A field instrument is wheeled on a fork that a hand-cranked screw jack pushes down. Two upright cheeks, one each side of the jack, hold the jack's upper pivot out from the frame. Design the cheek. The datum is the pivot's axis; x points away from the frame, z up.

- Pivot: a 6 mm steel dowel through each cheek. The cheeks' inner faces are 38 mm apart.
- Frame: a vertical steel plate 54 wide, its face at x = -231.3, from z = -21 to 21.
- A sheet cover rests on the cheeks; its underside is at z = 27.
- A 12 mm round bar crosses at x = -83.8, z = 14.
- Load per cheek: 930 N with shocks, pushing up and away from the frame, 56° above horizontal.
- Outdoors, with mud.
- Four a year.

The cheek is a 231 mm cantilever, so its depth matters most where it meets the frame plate. I cut it from 3 mm S355 by laser and weld it to the plate.

The upward part of the load is 930 x sin 56° = 771 N, which gives 178 N m at the root. There 40 mm of its height meets the plate: 178 000 / (3 x 40² / 6) = 223 MPa, below the 355 MPa yield. The cheek tapers from 46 mm at the root to 31 mm at the nose, as the moment falls. The nose corners have R 10.

The top edge runs level at z = 27 for 171 mm, so the cover has a long seat. The cross bar gets a 12.8 mm hole, which leaves 0.4 mm all round.

The dowel presses on the 3 mm edge with 930 / 18 = 52 MPa. Its 6.03 mm hole is reamed through both cheeks after welding, because weld shrinkage would put two finished holes out of line. Paint keeps off rust.

The model, in CadQuery:

```python
"""Beam cheek. Carries the jack's swivel and the saddle; the origin is on the swivel's axis."""

from math import asin, cos, degrees, radians, sin
import cadquery as cq

BRACKET_X = 490
BRACKET_W = 35
SHAFT_Z = 461
RAIL_OUT = BRACKET_X + BRACKET_W / 2
PIVOT_OUT = 39
PIVOT_DOWN = 41
PIVOT_X, PIVOT_Z = BRACKET_X + PIVOT_OUT, SHAFT_Z - PIVOT_DOWN
TYRE_R = 246
FORK_L = 483
FORK_SLOPE = degrees(asin((PIVOT_Z - TYRE_R) / FORK_L))
JACK_AT = 160
JACK_SLOPE = 56
JACK_L = 119
TRUNNION_D = 6
BEAM_T = 3
BEAM_PLATE_T = 6
NUT_X, NUT_Z = PIVOT_X + JACK_AT * cos(radians(FORK_SLOPE)), PIVOT_Z - JACK_AT * sin(radians(FORK_SLOPE))
SWIVEL_X, SWIVEL_Z = NUT_X + JACK_L * cos(radians(JACK_SLOPE)), NUT_Z + JACK_L * sin(radians(JACK_SLOPE))
SADDLE_TOP = 490
SADDLE_T = 2
SEAM_X = 661
OUTRIGGER_HOLE = 12.8
OUTRIGGER_Z = 475

BEAM_X, SADDLE_IN = RAIL_OUT + BEAM_PLATE_T, SADDLE_TOP - SADDLE_T

root, top = BEAM_X - SWIVEL_X, SADDLE_IN - SWIVEL_Z
result = (
    cq.Workplane("XZ")
    .polyline([(root, -19), (16, -13), (16, 18), (-60, top), (root, top)])
    .close()
    .moveTo(SEAM_X - SWIVEL_X, OUTRIGGER_Z - SWIVEL_Z)
    .circle(OUTRIGGER_HOLE / 2)
    .moveTo(0, 0)
    .circle((TRUNNION_D + 0.03) / 2)
    .extrude(BEAM_T / 2, both=True)
    .edges("|Y")
    .edges(">X")
    .fillet(10)
)
```
